A formed ABS cover with a wall of only 2.75 mm needs something for 2.9 mm tapping screws to bite into, at six places on each of 250 machines, so 1,500 a year. At four places the screw runs parallel to the cover's wall, with its axis 6.35 mm from the inner face, and reaches 7.6 mm past a steel sheet; at the other two it comes straight through the wall and reaches 8.75 mm beyond it, holding a light rinse station. The joint has to stand knocks on the cover and repeated removal for service.

All six places can share one block if its screw hole lies in the middle of a square section. The 6.35 mm distance then gives the size: 12.7 mm square. It can be fixed by a side or by an end of the hole, whichever way the screw runs.

I saw it from ABS bar, the same plastic as the cover, because solvent cement then joins the two. At 25 mm long it has about 317 mm² of joint, minus the hole where the screw enters through the wall.

The 2.3 mm pilot goes right through. The longest screw reaches 8.75 mm into 12.7 mm, so none can bottom and push the block off its wall. A drilled hole is the only other operation.

The part in CadQuery (millimetres):

```python
"""Cover block."""

import cadquery as cq

BLOCK = 12.7
BLOCK_L = 25
BLOCK_PILOT = 2.3


block = (
    cq.Workplane("XY")
    .box(BLOCK_L, BLOCK, BLOCK, centered=(True, True, False))
    .translate((0, 0, -BLOCK))
    .faces(">Z")
    .workplane(origin=(0, 0, 0))
    .hole(BLOCK_PILOT)
)

result = block
```
